The middle link of a robot finger is split along its centre plane so that cords and leads can be laid in. This is the half that holds the angle sensors.
- Two parallel joint axes, 25 mm apart, each a 3 mm steel pin 16 mm long, centred on the split and fixed in this link.
- Acetal hubs 11.3 mm wide turn on them: radius 5.5 at the near axis, 5.4 at the far one. Both bend 0 to 90 degrees to the palm side and need a hard stop a few degrees past straight, beyond the controller's range. The neighbours' shoulders for it lie 0.25 outside each axis.
- Each hub has a ring magnet, 7 mm across, 0.3 below its face. Two sensors a joint, 2.9 × 1.6 × 1, face it at 3.6 radius, 45 degrees either side of the line between the axes.
- The driving tendon pair arrives 5.3 from the near axis and ends here, with a peak pull of 275 N. Two coupling cords pass through to the far hub.
- Fingers stand 22 mm apart.
- 80 a year; no lubrication.

Acetal suits this half: it grips a pressed-in pin, mills quickly and runs dry against the hubs' faces. They are acetal too, a pair that wears faster than acetal on steel, but they carry only side loads and turn slowly. Eighty a year don't repay a mould. The outside is milled first, then both forks and the channel from the split face.

The fork's face lies 5.75 from the split, which gives each hub 0.1 mm play a side. The ear runs out to 8.5, so the whole link is 17 wide and clears its neighbours. Each pin end sits 2.25 mm deep in its ear; two ears take the peak pull at 275/(2 × 2.25 × 3) = 20 MPa.

The sensor seats are 1.2 mm deep and put each chip 0.2 below the face. They lie on the link's side of each pin, where there is most material.

Shoulders on the back, 0.25 from each axis, meet the neighbours' about 4 degrees past straight, where the 0.5 mm between them closes at 6.8 from the axis. A 2 mm cross pin takes the tendons' eyes, set low to hold both cords in the hub's groove, and lines up the halves. Past about 75 degrees the bending cord still lifts out, by about 1 mm at 90, and bears on the palm-side edge where the channel opens into the near fork; that edge is drawn sharp and needs a 0.5 mm round before the part is made, and so does the other half's, as the cord lies across the split. One M2 thread closes them.

CAD program (FreeCAD, mm):

```python
"""Middle sensor half."""

import math

import FreeCAD as App
import Part
from FreeCAD import Vector

MIDDLE_L = 25
PIN_D = 3
SMALL_PIN_D = 2
SIDE_PLAY = 0.1
GRIP = -0.05
HALL_L, HALL_W, HALL_T = 2.9, 1.6, 1  # the sensor on its carrier
HALL_R, HALL_TURNS = 3.6, (45, -45)  # two stand on the crest of a ring's field; the angle is the arc tangent of their readings, so gap and warmth cancel
HALL_SUNK = 0.2
LEAD_GROOVE_W, LEAD_GROOVE_DEPTH = 1.6, 0.75
ANCHOR_HOLE_L = 4.4
FORK_GAP = 11.5
HUB_R = 5.5
CHANNEL_W = 3.2
STOP_GAP = 0.25  # from the axis to each shoulder of a straight joint
BOSS_R = 2
EAR_R, MIDDLE_W, MIDDLE_H, WAIST_R, WAIST_BLEND_R, TIP_EAR_R = 8.8, 17, 13.6, 7.1, 14, 4.9
MIDDLE_SCREW_AT = (11.5, -3.4)
CURL_ANCHOR = (7.4, -4)  # low, toward the back: the bending tendon stays in the hub's groove up to about 75 degrees, and the other one throughout
FINGER_TIP_HUB_R = 5.4
FAR = 150
Y = Vector(0, 1, 0)


def polar(r, angle):
    return r * math.cos(math.radians(angle)), r * math.sin(math.radians(angle))


def line(start, end):
    return Part.LineSegment(start, end).toShape()


def arc(start, middle, end):
    return Part.Arc(start, middle, end).toShape()


def outline(points):
    """A face in the XZ plane through corners (x, z) or (x, z, radius)."""
    corners = [Vector(p[0], 0, p[1]) for p in points]
    arcs, ends = [], []
    for k, (point, corner) in enumerate(zip(points, corners)):
        radius = point[2] if len(point) > 2 else 0
        if not radius:
            arcs.append([])
            ends.append((corner, corner))
            continue
        back = (corners[k - 1] - corner).normalize()
        on = (corners[(k + 1) % len(corners)] - corner).normalize()
        half = back.getAngle(on) / 2
        reach = radius / math.tan(half)
        start, stop = corner + back * reach, corner + on * reach
        middle = corner + (back + on).normalize() * (radius / math.sin(half) - radius)
        arcs.append([arc(start, middle, stop)])
        ends.append((start, stop))
    edges = []
    for k in range(len(corners)):
        edges += arcs[k]
        start, stop = ends[k][1], ends[(k + 1) % len(ends)][0]
        if (stop - start).Length > 1e-4:
            edges.append(line(start, stop))
    return Part.Face(Part.Wire(edges))


def slot(start, end, width):
    """A slot between two centres."""
    run = (end - start).normalize()
    along = run * (width / 2)
    across = Vector(-run.z, 0, run.x) * (width / 2)
    return Part.Face(Part.Wire([
        line(start - across, end - across),
        arc(end - across, end + along, end + across),
        line(end + across, start + across),
        arc(start + across, start - along, start - across),
    ]))


def side(face, depth):
    """Extrudes a sketch in x, z across the piece."""
    return face.extrude(Y * depth)


def bore(x, z, d, depth):
    return Part.makeCylinder(d / 2, depth, Vector(x, 0, z), Y)


def hall_spots(axis_x, bearing):
    """The ends of a joint's two sensors, on either side of that bearing from its axis."""
    spots = []
    for turn in HALL_TURNS:
        x, z = polar(HALL_R, bearing + turn)
        dx, dz = polar(HALL_L / 2, bearing + turn + 90)
        spots.append((Vector(axis_x + x - dx, 0, z - dz), Vector(axis_x + x + dx, 0, z + dz)))
    return spots


def hall_seats(axis_x, bearing, lead_x):
    """An encoder's two seats, and the grooves of its wires."""
    face = FORK_GAP / 2
    spots = hall_spots(axis_x, bearing)
    seats = [side(slot(start, end, HALL_W + GRIP), face + HALL_SUNK + HALL_T) for start, end in spots]
    lead_start = Vector(axis_x + polar(HALL_R, bearing)[0], 0, 0)
    grooves = [(spots[0][0], spots[1][1]), (lead_start, Vector(lead_x, 0, 0))]
    return seats + [side(slot(start, end, LEAD_GROOVE_W), face + LEAD_GROOVE_DEPTH) for start, end in grooves]


MIDDLE_SIDE = [(-EAR_R, MIDDLE_H / 2), (13, MIDDLE_H / 2, 10), (20, TIP_EAR_R, 10), (MIDDLE_L + TIP_EAR_R, TIP_EAR_R, TIP_EAR_R), (MIDDLE_L + TIP_EAR_R, -TIP_EAR_R, TIP_EAR_R),
               (MIDDLE_L - STOP_GAP, -TIP_EAR_R), (MIDDLE_L - STOP_GAP, -MIDDLE_H / 2), (-EAR_R, -MIDDLE_H / 2)]


def middle_profile():
    """Two balls and a waist."""
    reach = math.sqrt((EAR_R + WAIST_BLEND_R) ** 2 - (WAIST_R + WAIST_BLEND_R) ** 2)
    turn = math.atan2(reach, WAIST_R + WAIST_BLEND_R)
    meet = (EAR_R * math.sin(turn), EAR_R * math.cos(turn))
    blend = (reach - WAIST_BLEND_R * math.sin(turn / 2), WAIST_R + WAIST_BLEND_R - WAIST_BLEND_R * math.cos(turn / 2))
    near = [Vector(x, 0, z) for x, z in ((-EAR_R, 0), (0, EAR_R), meet, blend, (reach, WAIST_R))]
    far = [Vector(MIDDLE_L - p.x, 0, p.z) for p in near]
    return Part.Face(Part.Wire([
        arc(near[0], near[1], near[2]),
        arc(near[2], near[3], near[4]),
        line(near[4], far[4]),
        arc(far[4], far[3], far[2]),
        arc(far[2], far[1], far[0]),
        line(far[0], near[0]),
    ]))


def fork_opening(axis_x, radius, out):
    """The room for a hub, open toward -x (-1) or +x (1), with the shoulder below it."""
    wall_x, stop_x = axis_x - out * radius, axis_x - out * STOP_GAP
    x, z = polar(radius, -45)
    start = Vector(wall_x, 0, 0)
    stop = Vector(stop_x, 0, -math.sqrt(radius ** 2 - STOP_GAP ** 2))
    rest = Part.makePolygon([
        stop,
        Vector(stop_x, 0, -FAR),
        Vector(out * FAR, 0, -FAR),
        Vector(out * FAR, 0, FAR),
        Vector(wall_x, 0, FAR),
        start,
    ])
    return Part.Face(Part.Wire([arc(start, Vector(axis_x - out * x, 0, z), stop)] + rest.Edges))


def middle_half():
    """A fork at each end, each with a shoulder that stops the joint about 4 degrees past straight."""
    near, far = HUB_R + 0.3, FINGER_TIP_HUB_R + 0.3
    half = middle_profile().revolve(Vector(0, 0, 0), Vector(-1, 0, 0), 180)
    half = half.common(side(outline(MIDDLE_SIDE), MIDDLE_W / 2))
    half = half.cut(side(fork_opening(0, near, -1), FORK_GAP / 2))
    half = half.cut(side(fork_opening(MIDDLE_L, far, 1), FORK_GAP / 2))
    channel = outline([(0, -5.8), (MIDDLE_L, -5.8), (MIDDLE_L, 3.7), (19.5, 3.7), (13, 5.3, 5), (0, 5.3)])
    screw_x, screw_z = MIDDLE_SCREW_AT
    boss = outline([(screw_x - BOSS_R, -FAR), (screw_x + BOSS_R, -FAR), (screw_x + BOSS_R, screw_z + BOSS_R, BOSS_R), (screw_x - BOSS_R, screw_z + BOSS_R, BOSS_R)])
    half = half.cut(side(channel, CHANNEL_W / 2).cut(side(boss, CHANNEL_W)))
    half = half.cut(bore(*CURL_ANCHOR, SMALL_PIN_D + GRIP, ANCHOR_HOLE_L))
    for x in (0, MIDDLE_L):
        half = half.cut(bore(x, 0, PIN_D + GRIP, MIDDLE_W))
    return half.removeSplitter()


def make_middle_sensor_half():
    half = middle_half()
    curl_seats = hall_seats(0, 0, HUB_R + 0.6)
    tip_seats = hall_seats(MIDDLE_L, 180, MIDDLE_L - FINGER_TIP_HUB_R - 0.6)
    for seat in curl_seats + tip_seats:
        half = half.cut(seat)
    half = half.cut(bore(*MIDDLE_SCREW_AT, 2, MIDDLE_W))
    return half.removeSplitter()


result = make_middle_sensor_half()
Part.show(result)
```
